- Carrying handle for an 8 kg laboratory vacuum pump, lifted in one hand up to 85 mm wide.
- Datum: the pump's shaft axis. The handle stands upright in a plane square to it; left and right are as seen from the pump end.
- Two sockets open upward, centred 41.5 mm left and right of the axis. Their mouths are 41 mm above it and they are 15.5 mm deep. The left one is round, 8.1 mm; the right one is a slot, 9.6 mm across the pump by 8.1 mm.
- A 3 mm pin crosses each socket's centre, parallel to the shaft, 32 mm above the axis.
- Parts under the hand reach 58 mm above the axis. On the left, a capacitor starts 9 mm behind the handle's plane. Nothing may rise over 149 mm.
- Load: twice the weight, 160 N. The pump hangs motor-down, so the pull is slanted.
- Damp rooms, 10 to 40 °C.
- 1,000 a year.

The sockets take an 8 mm rod, so the handle is one length of S235 rod, bent and zinc plated against damp. All bends share one 18 mm centre-line radius, so one bending former serves.

The legs stand 83 mm apart in the sockets, then step out 7 mm a side. That widens the space between the uprights from 75 to 89 mm, enough for the hand. The grip's underside is 106.5 mm above the axis, 48 mm clear of the parts below. The first bend starts just above the socket mouth, so only straight rod enters the socket.

Bending scatters the span. The left leg therefore has a round 3.1 mm pin hole and locates the handle, while the right leg has a 4.6 × 3.1 mm slot. With the slotted socket it takes up about 0.75 mm either way.

Pulled straight, mid-grip sees 80 N × 41.5 mm / 50 mm³ = 66 MPa, low for this steel. A slanted pull also bends the legs at the sockets and pin holes, so that lift must be tested.

CAD program (OpenSCAD, mm):

```openscad
// Handle, drawn lying flat: from the shaft's axis, X points right and Y up; Z runs along the shaft toward the pump end.

$fn = 96;

eps = 0.01;
ROD_D = 8;
HANDLE_BEND = 18;
HANDLE = [[41.5, 26], [41.5, 44.5], [48.5, 68], [48.5, 110.5]]; // corners of one half, from the axis
PIN_Z = 32;
PIN_D = 3;
LEG_FLOAT = 1.5; // the right leg's socket and pin hole are slots, which take up the scatter of the bent span

HANDLE_PINS = [for (side = [-1, 1]) [side * HANDLE[0][0], PIN_Z]];
PIN_HOLE = PIN_D + 0.1;

HANDLE_PATH = concat(
    HANDLE,
    [for (i = [len(HANDLE) - 1 : -1 : 0]) [-HANDLE[i][0], HANDLE[i][1]]]
);

function heading(a, b) = atan2(b[1] - a[1], b[0] - a[0]);

// Stations [point, heading] along the arc that rounds corner b between a and c.
function bend(a, b, c, r) =
    let (
        u = (b - a) / norm(b - a),
        v = (c - b) / norm(c - b),
        turn = atan2(u[0] * v[1] - u[1] * v[0], u * v),
        side = sign(turn),
        h0 = heading(a, b),
        start = b - u * r * tan(abs(turn) / 2),
        centre = start + side * r * [-sin(h0), cos(h0)],
        steps = ceil(abs(turn) * $fn / 360)
    )
    [for (i = [0 : steps])
        let (h = h0 + turn * i / steps)
        [centre + side * r * [sin(h), -cos(h)], h]];

// Round rod along a flat path with rounded corners.
module rod(path, d, r) {
    last = len(path) - 1;
    stations = concat(
        [[path[0], heading(path[0], path[1])]],
        [for (i = [1 : last - 1])
            each bend(path[i - 1], path[i], path[i + 1], r)],
        [[path[last], heading(path[last - 1], path[last])]]
    );
    n = $fn;
    rings = len(stations);

    points = [
        for (s = stations, j = [0 : n - 1])
            let (a = 360 * j / n, x = d / 2 * cos(a))
            [s[0][0] + x * sin(s[1]), s[0][1] - x * cos(s[1]), d / 2 * sin(a)]
    ];
    sides = [
        for (i = [0 : rings - 2], j = [0 : n - 1])
            let (k = (j + 1) % n)
            [i * n + j, i * n + k, (i + 1) * n + k, (i + 1) * n + j]
    ];
    ends = [
        [for (j = [n - 1 : -1 : 0]) j],
        [for (j = [0 : n - 1]) (rings - 1) * n + j]
    ];
    polyhedron(points, concat(sides, ends), convexity = 6);
}

module leg_slot(place, width) {
    translate(place)
        hull()
            for (side = [-1, 1])
                translate([side * LEG_FLOAT / 2, 0])
                    circle(d = width);
}

difference() {
    rod(HANDLE_PATH, ROD_D, HANDLE_BEND);

    translate(HANDLE_PINS[0])
        cylinder(d = PIN_HOLE, h = ROD_D + 2 * eps, center = true);

    linear_extrude(ROD_D + 2 * eps, center = true)
        leg_slot(HANDLE_PINS[1], PIN_HOLE);
}
```
